Four quadcopter arms meet at the frame's centre, and their screw holes have play. This part must locate all four roots against each other. Datum: frame centre, on the plate it stands on; sizes in mm.

- The roots are 6 thick, with a second plate on top. They leave a cavity with cross faces at y = ±3.2, running out to x = ±15. From (±1.8, ±3.2) flanks run outward to (±6, ±10.5), 30° from the y axis. The roots' tips, where cross face and flank meet, are rounded with radius 2.
- At each side a block bears on the arms' shoulders at x = ±15. An M3 screw pulls it inward with 1,000 N, so each root is pressed inward with 500 N. The screws lie on the x axis, 2.9 above the plate, and their tips reach x = ±9. This part must hold them.
- The plate below is 3 thick, with 3.2 holes at (0, ±7).
- The plates must grip the arms, not this part.
- Needed: 800 a year.

Two 1,000 N screws need real threads in a small section, so the key is milled from aluminium 6061-T6 and tapped M3 at both ends. The threads are 8 mm deep; the screws use 5 mm.

The shape is a cross bar with a dovetail fore and aft. A root pressed inward with 500 N meets the 30° flank, which answers with 580 N and draws the root on to the bar with 290 N. One push thus seats two faces. Two roots pull on each dovetail with 580 N together. Its neck is 5.9 mm wide with its radii, so the stress is 580 / (5.9 × 5.8) = 17 MPa.

The bar ends at x = ±14, 1 mm short of the blocks, so they bear on the arms alone. At 5.8 mm thick the key stays 0.2 mm below the arms. Two 3 mm pegs, 2 mm long, are milled in one piece with it and place it on the plate.

The part in build123d (millimetres):

```python
"""Centre key."""

import math
from build123d import *

EDGE = 0.3  # chamfer at the pegs' ends
M3 = 3
M2_5 = 2.5
M2 = 2
PITCH = {M3: 0.5, M2_5: 0.45, M2: 0.4}
LOCK_T = 5.8  # a little under the arms, so that the plates grip the arms
KEY_HUB = (6, 10.5)  # half width and half length, at the dovetail's ends
KEY_FLARE = 30  # each flank of the dovetail, from the y axis
KEY_ARM = (14, 3.2)  # the cross bar ends 1 short of the blocks, which bear on the arms alone
KEY_THREAD = 8
KEY_PEG = (3, 2, 7)  # diameter, length and distance from the centre: two pegs locate the key in the bottom plate
BELOW = (Align.CENTER, Align.CENTER, Align.MAX)


def outline(corners):
    """A face with rounded corners."""
    with BuildSketch() as shape:
        with BuildLine():
            FilletPolyline([c[:2] for c in corners], radius=[c[2] for c in corners], close=True)
        make_face()
    face = shape.face()
    return face if face.normal_at().Z > 0 else -face


def flipped(corners):
    return [(-x, *rest) for x, *rest in reversed(corners)]


def whole(half):
    return half + flipped(half)


KEY_NECK = KEY_HUB[0] - (KEY_HUB[1] - KEY_ARM[1]) * math.tan(math.radians(KEY_FLARE))
KEY_PEGS = [(0, KEY_PEG[2]), (0, -KEY_PEG[2])]


def tapped_hole(d, depth):
    """A blind thread from z = 0 down, with its core hole three pitches deeper and the drill's point."""
    core, floor = (d - PITCH[d]) / 2, -depth - 3 * PITCH[d]
    with BuildPart() as hole:
        with BuildSketch(Plane.XZ):
            Polygon((0, 0), (d / 2, 0), (d / 2, -depth), (core, -depth), (core, floor), (0, floor - core * math.tan(math.radians(20))), align=None)
        revolve(axis=Axis.Z)
    return hole.part


(hub_x, hub_y), (arm_x, arm_y) = KEY_HUB, KEY_ARM
quarter = [(arm_x, arm_y, 0.5), (KEY_NECK, arm_y, 1.6), (hub_x, hub_y, 0.5)]
with BuildPart() as key:
    with BuildSketch():
        add(outline(whole([(x, -y, r) for x, y, r in reversed(quarter)] + quarter)))
    extrude(amount=LOCK_T)
    with Locations(KEY_PEGS):
        Cylinder(KEY_PEG[0] / 2, KEY_PEG[1], align=BELOW)
    chamfer(key.edges().group_by(Axis.Z)[0], EDGE)
    with Locations([Plane((s * arm_x, 0, LOCK_T / 2), z_dir=(s, 0, 0)) for s in (1, -1)]):
        add(tapped_hole(M3, KEY_THREAD), mode=Mode.SUBTRACT)

result = key.part
```
